- Keeps dust and hands off one shoulder drive of a ceiling-hung robot; comes off for each motor service while everything else stays in place.
- Datum: shoulder axis, and the arm's plane square to it.
- Inside: a motor that ends 325 mm behind the arm's plane; plugs up to 132 mm above the axis, with cable bends to about 175.
- Front: a bracket, its front face 19 mm behind the arm's plane. It is 151.4 mm wide in its top 18 mm, then narrows toward 147.4 at its foot, 75.7 mm below the axis, with 23 mm corners.
- Above: a base plate, underside 75 mm above the axis, ending 160 mm behind the arm's plane with the sheet on its edge. That sheet rises from the plate's underside to the cover's top, and closes the cover's front there.
- Fixing points: M5 threads, 75.7 mm to each side, 66 above the axis, 33 and 142 behind the arm's plane.
- Nothing may stand higher than 220 mm above the axis.
- Load: handling only.
- 360 a year.

The plugs and their cable bends stand higher than the plate, so the cover is a box with a hump behind the plate's edge. It reaches 202 mm above the axis, is 158 mm wide and ends 348 mm behind the arm's plane.

At 360 a year, one mould for a hollow PA6 shell pays and an injection tool is hard to justify. The shell is moulded closed, with 3 mm walls. The front and the corner that the plate fills are then routed away, and the cover is painted. Outer edges have 26 mm radii, which suits hollow moulding.

Moulded faces vary more than routed ones. The cover therefore meets the frame only at its routed edges and at the springy tops of its sides, with 0.3 mm of play.

Four 6 mm holes take the M5 screws. With those out, it slides straight back along the drive. A 6 mm hole on each side rounds the inner corner of the cut-out, where a sharp corner would start a crack.

CAD program (CadQuery, mm):

```python
"""Drive cover. Origin on the shoulder axis in the arm's plane; y is up, z runs back along the drive."""

import math
import cadquery as cq

SHOULDER_DROP = 100
PLATE_T = 25
PLATE_EDGE = 158
UNDERSIDE = SHOULDER_DROP - PLATE_T
BRACKET_Z = 19
RAIL_H = 18
COVER_SCREW_Y, COVER_SCREW_Z = UNDERSIDE - RAIL_H / 2, (33, 142)
COVER_HALF, COVER_BOTTOM, COVER_CREASE, COVER_TOP = 79, -81, 80, 202
COVER_CROWN, COVER_BLEND, COVER_EDGE = 54, 60, 26  # radii: hump, crease, all outer edges
COVER_END, COVER_HEEL, COVER_LEAN_R, COVER_BROW = 348, 52, 800, 90  # the closed end and its three arcs
COVER_BROW_Y = 140  # where the end starts to round over
COVER_WALL, COVER_HOLE = 3, 6
COVER_PLAY = 0.3
COVER_RELIEF = 6  # a hole in the corner of the cut-out
END_PLATE_T = 1.9
HUMP_Z = PLATE_EDGE + END_PLATE_T + COVER_PLAY


def cover_section(inset):
    """A box under a round-topped hump, seen along the drive."""
    centre = COVER_TOP - COVER_CROWN
    lean = math.atan2(COVER_HALF, centre - COVER_CREASE) - math.asin(COVER_CROWN / math.hypot(COVER_HALF, centre - COVER_CREASE))
    half, crown, crease = COVER_HALF - inset, COVER_CROWN - inset, COVER_CREASE - inset * math.tan(lean / 2)
    x, y = crown * math.cos(lean), centre + crown * math.sin(lean)
    blend = (COVER_BLEND - inset) * math.tan(lean / 2)  # from the crease to where its rounding ends
    blend_x, blend_y = half - blend * math.sin(lean), crease + blend * math.cos(lean)
    return (
        cq.Workplane("XY")
        .moveTo(-half, COVER_BOTTOM + inset)
        .lineTo(half, COVER_BOTTOM + inset)
        .lineTo(half, crease - blend)
        .tangentArcPoint((blend_x, blend_y), relative=False)
        .lineTo(x, y)
        .threePointArc((0, centre + crown), (-x, y))
        .lineTo(-blend_x, blend_y)
        .tangentArcPoint((-half, crease - blend), relative=False)
        .close()
    )


def cover_side(inset):
    """The side view: a round heel, an end that leans in, and a brow that runs out over the hump."""
    heel_y = COVER_BOTTOM + COVER_HEEL
    lean = math.asin((COVER_BROW_Y - heel_y) / COVER_LEAN_R)
    lean_z, lean_r = COVER_END - COVER_LEAN_R, COVER_LEAN_R - inset
    end = (lean_z + lean_r * math.cos(lean), heel_y + lean_r * math.sin(lean))
    brow_r, brow_angle = COVER_BROW - inset, math.radians(75)
    brow = (
        lean_z + (COVER_LEAN_R - COVER_BROW) * math.cos(lean) + brow_r * math.cos(brow_angle),
        heel_y + (COVER_LEAN_R - COVER_BROW) * math.sin(lean) + brow_r * math.sin(brow_angle),
    )
    return (
        cq.Workplane("ZY")
        .moveTo(0, COVER_BOTTOM + inset)
        .lineTo(COVER_END - COVER_HEEL, COVER_BOTTOM + inset)
        .tangentArcPoint((COVER_END - inset, heel_y), relative=False)
        .tangentArcPoint(end, relative=False)
        .tangentArcPoint(brow, relative=False)
        .lineTo(0, brow[1])
        .close()
    )


def cover_hull(inset):
    hull = (
        cover_section(inset)
        .extrude(COVER_END + 10)
        .intersect(cover_side(inset).extrude(COVER_HALF + 10, both=True))
    )
    end = [e for e in hull.edges().vals() if e.Center().z > COVER_END - 70 and e.BoundingBox().ylen > 0.1]
    keels = hull.edges("|Z and <Y").vals()
    return hull.newObject(end + keels).fillet(COVER_EDGE - inset)


def cover_trim():
    """What is cut away for the bracket and the base plate, in the side view."""
    y = UNDERSIDE - COVER_PLAY
    return cq.Workplane("ZY").polyline([
        (-20, COVER_BOTTOM - 20), (BRACKET_Z, COVER_BOTTOM - 20), (BRACKET_Z, y),
        (HUMP_Z, y), (HUMP_Z, COVER_TOP + 20), (-20, COVER_TOP + 20),
    ]).close()


COVER_SCREWS = [(z, COVER_SCREW_Y) for z in COVER_SCREW_Z]

screw_holes = (
    cq.Workplane("ZY")
    .pushPoints(COVER_SCREWS)
    .circle(COVER_HOLE / 2)
    .extrude(COVER_HALF + 10, both=True)
)
reliefs = (
    cq.Workplane("ZY")
    .center(HUMP_Z, UNDERSIDE - COVER_PLAY)
    .circle(COVER_RELIEF / 2)
    .extrude(COVER_HALF + 10, both=True)
)

result = (
    cover_hull(0)
    .cut(cover_hull(COVER_WALL))
    .cut(cover_trim().extrude(COVER_HALF + 10, both=True))
    .cut(screw_holes)
    .cut(reliefs)
)
```
